The arm of a bridge inspection robot is a welded aluminium box that ends in a 20 mm bolted flange. The flange stands out 106 mm beside the box and 100 mm below it. M16 bolts run through this margin, 86 mm from the box's side wall or 78 mm from its underside, with flange nuts 34.5 mm across. This part stiffens the margin between two neighbouring bolts; the nearer one is 30 mm from its middle plane. In a storm it has to carry up to 42 kN of bolt pull back into the wall. Sixteen a year, outdoors.

Left alone, the margin is a 20 mm plate bent by each bolt. With half the pull, 21 kN, at 86 mm, a strip 65 mm wide would see about 420 MPa, so it needs a rib.

I make a triangle of 12 mm 6061-T6, laser-cut and welded in, 90 mm out along the flange and 150 mm along the box. The cut inner corner leaves 138 mm of long weld edge, which the 42 kN at 86 mm bend with 3.6 kN m; 12 × 138² / 6 gives 95 MPa, under the 115 or so of welded 6061. At 100 mm long, with 88 mm of edge, it would be 230 MPa. The 12 mm thickness leaves 30 − 6 − 17 = 7 mm beside the nearer nut.

Both points of the triangle are cut off 10 mm wide, so the weld can run round them without melting a thin tip. Below the box, a side of 100 mm would end flush with the flange's edge, and the weld would have no ledge to run round on. The 90 mm side leaves a 10 mm ledge there and still passes the bolts at 86 and 78 mm.

The inner corner is cut off 12 mm at 45 degrees. The weld between box and flange runs through it, a bead of up to 8 mm, and with a square corner the gusset couldn't seat on both faces.

CAD program (CadQuery, mm):

```python
"""Gusset."""

import cadquery as cq

PLATE = 12  # thickness of the gusset
GUSSET = (150, 90, PLATE)
GUSSET_CORNER = 12  # cut off, clear of the weld between box and flange

length, width, t = GUSSET

result = (
    cq.Workplane("XY")
    .polyline([(-GUSSET_CORNER, 0), (0, GUSSET_CORNER), (0, width), (-10, width), (-length, 10), (-length, 0)])
    .close()
    .extrude(t / 2, both=True)
)
```
